- Wanted: the left arm of a display figure, reaching forward and up from the body's side and ending in a claw.
- Datum: the lower rear bolt; x forward, z up.
- Body: a thin sheet-metal wall with four M5 threads at (0, 0), (132, 0), (0, 73) and (132, 73). It is stiff only near its edges, at x −11 and 143.
- The threads may lie up to 1 mm out of place.
- A leg ends at z −33 below the arm.
- Load: 100 N on the hand, down or sideways, at about (260, 167).
- Visitors handle it indoors.
- Make one a year.

Sideways, the hand's 100 N acts 194 mm forward of the bolts' centre and 130 mm above it. The worst bolt then sees 100/4 + 19.4/(2 × 0.132) + 13.0/(2 × 0.073) = 188 N. To keep that pull at the wall's stiff edges, the arm has a root 107 mm high that spans the whole wall.

It is routed in one piece from 19 mm pine, with the grain at 45° so that it runs roughly up the forearm. The forearm is about 43 mm wide at its narrowest, some 115 mm from the load: 11.5 N m over 43 × 19² / 6 mm³ is about 4.4 MPa, low for pine.

Four 7 mm holes give the M5 bolts 1 mm of play each way. The root's lower edge stays 16 mm above the leg. The claw's notch ends in a 4 mm radius, so a 6 mm cutter can reach it.

The model, in build123d:

```python
"""Left arm. The origin lies 75 mm forward of the lower rear bolt and 17 mm below it, on the face away from the wall.
X runs along the grain, 45 degrees up from forward, and Z points toward the wall."""

from build123d import *

ARM_HOLE = 7
PINE = 19
LEFT_HEEL = (197, 20)
LEFT_ROOT_END = -92  # the root spans the wall from lip to lip
LEFT_ARM = [(LEFT_ROOT_END, 0, 15), (67, 0, 20), (92, 24, 90), (132, 87, 36), (194, 106, 31), (197, 142, 3), (188, 149, 4),
            (195, 165, 10), (214, 171, 2), (207, 187, 17), (144, 183, 60), (95, 105, 19), (LEFT_ROOT_END, 107, 15)]
LEFT_ARM_ROOT = (-12, 219)  # y, z
LEFT_ARM_GRAIN = 45  # the grain runs up the forearm
LEFT_ARM_BOLTS_Z, LEFT_ARM_BOLTS_ACROSS = (236, 309), 66  # as near the wall's stiff lips as a nut can be clinched
MID_Y = -3
LEFT_X = LEFT_HEEL[0] - 2 * PINE


def frame(origin, x_dir=(1, 0, 0), z_dir=(0, 0, 1)):
    return Plane(origin, x_dir, z_dir).location


def seat(place, point, out):
    """Where a screw or rivet bears: at point on place, with its head toward out."""
    return place * Plane(point, z_dir=out).location


def within(place, seats):
    return [place.inverse() * s for s in seats]


SIDES = (-1, 1)
LEFT_SHOULDER = frame((LEFT_X + PINE, *LEFT_ARM_ROOT), (0, -1, 0), (-1, 0, 0))
LEFT_ARM_PLACE = LEFT_SHOULDER * Rot(0, 0, LEFT_ARM_GRAIN)
LEFT_ARM_BOLTS = [(MID_Y + side * LEFT_ARM_BOLTS_ACROSS, z) for z in LEFT_ARM_BOLTS_Z for side in SIDES]
LEFT_ARM_SEATS = [seat(Pos(), (LEFT_X + PINE, *p), (1, 0, 0)) for p in LEFT_ARM_BOLTS]


def outline(corners, plane=Plane.XY):
    """A closed outline through (u, v, radius) corners."""
    with BuildSketch(plane) as shape:
        with BuildLine():
            FilletPolyline([c[:2] for c in corners], radius=[c[2] for c in corners], close=True)
        make_face()
    return shape.sketch


with BuildPart() as arm:
    extrude(outline(LEFT_ARM, Plane.XY.rotated((0, 0, -LEFT_ARM_GRAIN))), PINE)
    with Locations(*within(LEFT_ARM_PLACE, LEFT_ARM_SEATS)):
        Hole(ARM_HOLE / 2, PINE)

result = arm.part
```
